The shank is the backbone of a small folding anchor. It joins the rope to the crown that carries the flukes, and guides a locking collar. Heights run up its axis from the anchor's lower end, in mm.

- Crown: 16.5 H7 socket, mouth at 52, floor at 26. A 5.2 cross hole at 38 lies 67.5° anticlockwise from the rope hole's axis, seen from above.
- Collar, fitted from below: bore 18; two opposite keyways, 6.5 wide and 27 across. Above its rim, the level top is at 26, lips at 27.5, ribs at 32.5.
- Hold the collar down with its rim at 56.5 and at 161, the lips passing with 0.4 and 2.5 to spare. Let the rim rise to 181.5, but keep the collar off the eye.
- Folded fluke tips close to 8 from the axis at 172.
- Rope: 6 to 8, pulling 500 N at 37° to the axis.
- Top at 330 or lower; room for a size mark.
- Salt water; 20,000 a year.

The rope's sideways share, 298 N, bends the shank most at the socket's mouth: 298 × 233.5 mm = 70 Nm. The 16.535 mm foot sees about 160 MPa there, half the yield of ductile iron. Above it the bar is 16 mm, which leaves the collar 1 mm of play all round.

I cast it in green sand, lying flat, and galvanize all but the turned press seat. Everything that stands out or cuts in lies along the mould's pull. The rope hole flares to both sides from an R8 throat, so it needs no core and has no sharp edge.

Two pairs of nubs, 5 mm wide and 24 mm across, pass the keyways. Their flat undersides are at 84.4 and 191 mm, which gives the two lip clearances. On the back, a 13 mm lug at 219 mm is too wide for a keyway and stops the collar's ribs. A shallow panel takes the size mark.

CAD program (CadQuery, mm):

```python
"""Shank."""

import math
import cadquery as cq

DRAFT, EDGE_R = 1.5, 1
SLOPE = math.tan(math.radians(DRAFT))
HUB_TOP = 52
SOCKET_D, SOCKET_DEPTH = 16.5, 26  # reamed H7; the collar can't pass the eye, so the crown is pressed on after it
CROSS_Z, CROSS_ANGLE = 38, -45  # the crown rivet lies midway between two flukes
SEAT_Z = 56.5
COLLAR_H = 26
LIP_H = 1.5
RIB_TOP = (16.5, 32.5)
FOLDED_LIFT = 104.5  # the cup seats on the folded tips
FULL_LIFT = 130  # the ribs meet the stop
BAR_D, LENGTH = 16, 300
SHANK_TURN = -22.5  # of the eye against the flukes
EYE_ROWS = [  # height, half width, half thickness
    (224, BAR_D / 2, BAR_D / 2), (232, 8.3, 8.3), (241, 9.6, 9.3), (249, 11.9, 10.9), (257, 14.4, 12.8), (266, 15.9, 13.7),
    (274, 16, 13.2), (282, 14.9, 11.4), (289, 12.7, 8.8), (294.5, 9.6, 6.2), (298.3, 5.5, 3.5), (LENGTH, 1, 0.6)]
EYE_Z, EYE_D, EYE_FLARE, THROAT_R, EYE_R = 285.5, 13, 19, 8, 1.5  # for 6 to 8 mm rope
PANEL_Z, PANEL_W, PANEL_L, PANEL_R, PANEL_DEPTH = 216.5, 10.5, 33, 3, 0.8
NUB_W, NUB_L, NUB_END, NUB_REACH, NUB_R = 5, 9, 5, 12, 1.3
OPEN_GAP = 0.4  # over the lips; set with a feeler as the crown is pressed on, which takes up the castings' scatter
FOLDED_GAP = 2.5  # over the lips; room for the scatter of the flukes
NUBS_Z = [SEAT_Z + COLLAR_H + LIP_H + lift for lift in (OPEN_GAP, FOLDED_LIFT + FOLDED_GAP)]  # undersides
STOP_W = 13  # on the back and wider than a keyway, it keeps the collar from jamming on the eye's taper
STOP_Z = SEAT_Z + RIB_TOP[1] + FULL_LIFT
FOOT_D, FOOT_CHAMFER = SOCKET_D + 0.035, 1  # press fit
FOOT_Z = HUB_TOP - SOCKET_DEPTH + 2  # clear of the socket's floor
FOOT_TOP, BAR_Z = 74, 76  # the foot is thicker than the bar, and runs out into it with no shoulder
CROWN_RIVET = (5, 5.2, 8)  # its hole is drilled through hub and foot together, and it swells to fill it


def nub(width):
    """A lug along +y, flat underneath; its top slopes down from the bar."""
    rise = (NUB_L - NUB_END) / (NUB_REACH - BAR_D / 2)
    sections = []
    for y in (0, NUB_REACH):
        draft = SLOPE * (BAR_D / 2 - y)
        half_w = width / 2 + draft
        top = NUB_END + rise * (NUB_REACH - y) - draft
        section = (
            cq.Workplane("XZ", origin=(0, y, 0))
            .moveTo(half_w, NUB_R - draft)
            .lineTo(half_w, top)
            .lineTo(-half_w, top)
            .lineTo(-half_w, NUB_R - draft)
            .tangentArcPoint((NUB_R - half_w, -draft), relative=False)
            .lineTo(half_w - NUB_R, -draft)
            .tangentArcPoint((half_w, NUB_R - draft), relative=False)
            .close()
        )
        sections.append(section.val())
    lug = cq.Workplane(obj=cq.Solid.makeLoft(sections))
    return lug.faces(">Y").edges().fillet(EDGE_R)


def shank_casting():
    # Teardrop eye and bar
    rows = [
        cq.Wire.makeEllipse(half_w, half_t, cq.Vector(0, 0, z), cq.Vector(0, 0, 1), cq.Vector(1, 0, 0))
        for z, half_w, half_t in EYE_ROWS
    ]
    bar = cq.Workplane("XY", origin=(0, 0, BAR_Z)).circle(BAR_D / 2).extrude(EYE_ROWS[0][0] - BAR_Z)
    shank = cq.Workplane(obj=cq.Solid.makeLoft(rows)).union(bar)

    # Rope hole, flared to both sides and rounded at its throat and mouths
    angle = math.radians(EYE_FLARE)
    mouth = EYE_D / 2 + BAR_D * math.tan(angle)
    throat_y = THROAT_R * math.sin(angle)
    throat_z = EYE_D / 2 + throat_y * math.tan(angle)
    throat = EYE_D / 2 + THROAT_R * (1 / math.cos(angle) - 1)
    flare = (
        cq.Workplane("YZ", origin=(0, 0, EYE_Z))
        .moveTo(BAR_D, 0)
        .lineTo(BAR_D, -mouth)
        .lineTo(throat_y, -throat_z)
        .threePointArc((0, -throat), (-throat_y, -throat_z))
        .lineTo(-BAR_D, -mouth)
        .lineTo(-BAR_D, 0)
        .close()
        .revolve(360, (0, 0, 0), (1, 0, 0))
    )
    shank = shank.cut(flare)
    shank = (
        shank.edges()
        .filter(
            lambda e: e.geomType() == "BSPLINE"
            and abs(e.Center().x) < 1
            and abs(e.Center().z - EYE_Z) < EYE_D
        )
        .fillet(EYE_R)
    )

    # Sunk panel for the size mark
    panel = (
        cq.Workplane("XZ", origin=(0, 0, PANEL_Z))
        .rect(PANEL_W, PANEL_L)
        .extrude(BAR_D)
        .edges("|Y")
        .fillet(PANEL_R)
        .cut(cq.Workplane("XY").circle(BAR_D / 2 - PANEL_DEPTH).extrude(LENGTH))
    )
    shank = shank.cut(panel)

    # Locking nubs, front and back, and the collar's top stop
    lug = nub(NUB_W)
    for z in NUBS_Z:
        for side in (0, 180):
            shank = shank.union(lug.rotate((0, 0, 0), (0, 0, 1), side).translate((0, 0, z)))
    return shank.union(nub(STOP_W).translate((0, 0, STOP_Z)))


# Turned foot, with the hole for the crown rivet
foot_r = FOOT_D / 2
foot = (
    cq.Workplane("XZ")
    .polyline([
        (0, FOOT_Z),
        (foot_r - FOOT_CHAMFER, FOOT_Z),
        (foot_r, FOOT_Z + FOOT_CHAMFER),
        (foot_r, FOOT_TOP),
        (BAR_D / 2, BAR_Z),
        (0, BAR_Z),
    ])
    .close()
    .revolve(360, (0, 0, 0), (0, 1, 0))
)
rivet_hole = (
    cq.Workplane("YZ", origin=(0, 0, CROSS_Z))
    .circle(CROWN_RIVET[1] / 2)
    .extrude(BAR_D, both=True)
    .rotate((0, 0, 0), (0, 0, 1), CROSS_ANGLE - SHANK_TURN)
)

result = shank_casting().union(foot).cut(rivet_hole)
```
